This part closes the back and both sides of a switch box on a wet site machine, to IP44; 300 a year. The frame is 450 mm wide. Datum is its top edge and centre plane. The box reaches 125 mm forward from the frame's rear face, and its floor's underside is 180 mm down. Rear posts, 215 mm either side, take 4.2 mm screws 40 and 155 mm down. The back carries, left (−) or right (+) of centre:

- a breaker window, clear area 75 × 48 mm, at −164, 109 down, screws 60 × 62 mm apart
- a switch body, 38 × 22 mm, at −88, 47 down, screws 60 mm apart
- two 21 mm connectors at −164 and +170, 35 down
- an earth stud, M4, at −20, 25 down.

Corner angles screw to each side, 9 mm from its front edge, 63.5 and 134.5 mm down.

Water has to run off outside, so back and sides are one U without rear corner seams, and it laps over the frame instead of fitting into it. A bare lap lets in splashes from below, which IP44 must keep out, so the laps and the corner angles are bedded in sealant. I cut it by laser from 1.2 mm DC01 and bend it twice.

Outside it measures 453.4 mm across, which is the frame plus two thicknesses and 1 mm of play. Without the play it would jam: frame and cover are both powder-coated, and four coats of about 0.08 mm would make the fit some 0.3 mm too tight. At 451 mm inside, about 0.7 mm is left, which the sealant fills. It is 185 mm high, so the lower edge hangs 5 mm below the floor's underside and covers that seam.

All the openings are cut flat, before bending. The switch has 0.5 mm all round and the connectors 0.3 mm on the diameter, so their own flanges and seals cover the edges. The window and switch are fixed by tapping screws in 3.3 mm pilot holes, which saves nuts. The four holes over the posts are 4.5 mm, since those screws bite in the posts.

The sheet is powder-coated, with the earth stud's seat masked.

The model, in OpenSCAD:

```openscad
// Cover. It laps over the frame and the floor's upturned rear edge, and the corner angles lap over it, so that splashes run off outside.
//
// x runs to the rear, y to the right and z up. The frame's rear face is at x = 320, its centre plane at y = 0 and its top edge at z = 955.

$fn = 96;
eps = 0.01;

SIDES = [-1, 1];  // near, far
CLEAR_4 = 4.5;  // clearance hole
PILOT = 3.3;  // for 4.2 tapping screws
LENGTH = 320;
WIDTH = 450;
TOP = 955;
POST = 20;
POST_Y = (WIDTH - POST) / 2;
LOWER_RAIL_TOP = 777;
BOX_X = 195;
COVER_T = 1.2;
COVER_BOTTOM = 770;
COVER_SCREW_Z = [800, 915];
COVER_PLAY = 0.5;  // a side, for the powder coats on frame and cover
STRIP_SCREW_X = 204;
STRIP_SCREWS = 71;
STRIP_Z = (LOWER_RAIL_TOP + TOP - POST) / 2;
STRIP_SCREW_Z = [for (s = SIDES) STRIP_Z + s * STRIP_SCREWS / 2];
COVER_EARTH_AT = [-20, 930];
DIN_Y = -164;
DIN_Z = 846;
MODULE_W = 36;
MODULE_NOSE = 45;
WINDOW_CUT = [2 * MODULE_W + 3, MODULE_NOSE + 3];
WINDOW_SCREWS = [60, 62];
BLADE_SWITCH_AT = [-88, 908];
BLADE_SWITCH_BODY = [38, 22];
BLADE_SWITCH_SCREWS = 60;
SOCKET_Z = 920;
SOCKET_YS = [-164, 170];
SOCKET_D = 21;

COVER_X = LENGTH + COVER_T;
COVER_Y = WIDTH / 2 + COVER_PLAY + COVER_T;
COVER_SCREWS = [for (s = SIDES, z = COVER_SCREW_Z) [s * POST_Y, z]];
PANEL_SCREW_AT = concat(
    [for (i = SIDES, j = SIDES) [DIN_Y + i * WINDOW_SCREWS[0] / 2, DIN_Z + j * WINDOW_SCREWS[1] / 2]],
    [for (s = SIDES) BLADE_SWITCH_AT + [s * BLADE_SWITCH_SCREWS / 2, 0]]
);

// Sheet bent at a radius of one thickness, open to the front.
module cover_section() {
    intersection() {
        translate([BOX_X, -COVER_Y]) square([COVER_X - BOX_X, 2 * COVER_Y]);
        difference() {
            offset(r = 2 * COVER_T) bend_centres();
            offset(r = COVER_T) bend_centres();
        }
    }
}

// A rectangle with its rear corners on the bends' axes; it runs out past the open front.
module bend_centres() {
    front = BOX_X - 10;
    y = COVER_Y - 2 * COVER_T;
    translate([front, -y]) square([COVER_X - 2 * COVER_T - front, 2 * y]);
}

// A hole through the sheet, from its outer face along z.
module drill(d) {
    translate([0, 0, -eps]) cylinder(d = d, h = COVER_T + 2 * eps);
}

module rounded_rectangle(size, r) {
    offset(r = r) square([size[0] - 2 * r, size[1] - 2 * r], center = true);
}

// Openings in the rear panel, drawn with y across and z up.
module panel_cuts() {
    // the breaker is reset through a sealed window
    translate([DIN_Y, DIN_Z]) rounded_rectangle(WINDOW_CUT, 1);
    translate(BLADE_SWITCH_AT) rounded_rectangle(BLADE_SWITCH_BODY + [1, 1], 1);
    for (y = SOCKET_YS) translate([y, SOCKET_Z]) circle(d = SOCKET_D + 0.3);
    for (p = PANEL_SCREW_AT) translate(p) circle(d = PILOT);
}

module cover() {
    difference() {
        translate([0, 0, COVER_BOTTOM]) linear_extrude(TOP - COVER_BOTTOM) cover_section();

        for (p = concat(COVER_SCREWS, [COVER_EARTH_AT]))
            translate([COVER_X, p[0], p[1]]) rotate([0, -90, 0]) drill(CLEAR_4);

        for (s = SIDES, z = STRIP_SCREW_Z)
            translate([STRIP_SCREW_X, s * COVER_Y, z]) rotate([s * 90, 0, 0]) drill(PILOT);

        translate([LENGTH - eps, 0, 0]) rotate([90, 0, 90])
            linear_extrude(COVER_T + 2 * eps) panel_cuts();
    }
}

cover();
```
